Sixty covers a year are needed for the drive end of a mobile printing robot, to keep fingers and dirt off a belt drive and carry up to 5 kg of tools. With x measured inward from the outer face of the end rail and y from the centreline, the cover sits on that rail (x 0 to 30) and a cross bar (x 194 to 214), both with M5 threads at y ±65 (x 17 and 204), while a tilting beam below rises to 0.3 mm under the seating plane near y -130. Clamp feet (x 10 to 54) lie beyond y ±140, bracket feet (x 60 to 208) beyond y ±132 and a post at x 220, and three cables pass at x 160, y 108 in a rubber bush with a 24 mm neck.

The beam underneath decides the form. With only 0.3 mm to spare, no stiffening fold can hang below the seat, so the cover is a flat sheet that must be stiff by itself.

I take 2 mm brushed stainless 304, cut by laser. It spans 164 mm from bar to rail. Five kilograms in the middle sag it by 49 × 164³/(48 × 193,000 × 175) = 0.13 mm. The free edge over the beam sags more under the same load, and its clearance has to be tested.

The sheet is 216 mm long, which leaves 4 mm to the post. It reaches y ±131 between the bracket feet and widens to ±139.5 between the clamp feet, so both can stay in place when the cover comes off. The outline is the same on both sides.

A 24 mm hole holds the cable bush, and four 5.5 mm holes take the M5 screws.

The model, in build123d:

```python
"""Rear deck. Here x is 300 minus the brief's x, y is the brief's y, and the seating plane is z = 0, with z up."""

from build123d import *

X, Y, Z = Vector(1, 0, 0), Vector(0, 1, 0), Vector(0, 0, 1)
CUT = Mode.SUBTRACT


def grid(xs, ys, zs):
    """Every point with one of these x, y and z."""
    xs, ys, zs = (v if isinstance(v, (list, tuple, range)) else [v] for v in (xs, ys, zs))
    return [Vector(x, y, z) for x in xs for y in ys for z in zs]


CLEAR = {3: 3.4, 4: 4.5, 5: 5.5, 6: 6.6, 8: 9}
CELL = 40
BASE_X, BASE_Y, BASE_Z = (-405, 300), 170, (50, 140)
DECK_Z, RAIL_T, DECK_T = BASE_Z[1], 30, 2
INNER_Y = BASE_Y - RAIL_T
END_X = (-388, 283)
BAR_X = (-84, 96)
DECK_SCREW_Y = (-65, 65)
REAR_DECK_START = 84
DECK_WAIST = 131
GROMMET_AT, GROMMET_HOLE = Vector(140, 108, DECK_Z), 24
GUSSET = 160


def facing(at, way, x_dir=None):
    """A plane at a point, with its normal along way."""
    return Plane(Vector(at), x_dir=x_dir or (Y if abs(way.X) > 0.9 else X), z_dir=way)


def on(at, way, x_dir=None):
    return facing(at, way, x_dir).location


def rods(points, way, d, length, mode=Mode.ADD):
    with Locations(*[on(p, way) for p in points]):
        Cylinder(d / 2, length, align=(Align.CENTER, Align.CENTER, Align.MIN), mode=mode)


def outline(plane, corners):
    """A sketch through corners (u, v) or (u, v, radius)."""
    with BuildSketch(plane, mode=Mode.PRIVATE) as shape:
        Polygon(*[c[:2] for c in corners], align=None)
        for u, v, r in (c for c in corners if len(c) == 3):
            fillet(shape.vertices().sort_by_distance((u, v, 0))[0], r)
    return shape.sketch


toe = 2 * CELL + GUSSET + 2
side = [(REAR_DECK_START, -DECK_WAIST, 2), (toe, -DECK_WAIST, 1), (toe, 0.5 - INNER_Y, 2), (BASE_X[1], 0.5 - INNER_Y, 2)]
with BuildPart() as deck:
    extrude(outline(Plane.XY, side + [(x, -y, r) for x, y, r in side[::-1]]), DECK_T, dir=Z)
    rods(grid((END_X[1], BAR_X[1]), DECK_SCREW_Y, 0), Z, CLEAR[5], DECK_T, CUT)
    rods([GROMMET_AT - DECK_Z * Z], Z, GROMMET_HOLE, DECK_T, CUT)

result = deck.part
```
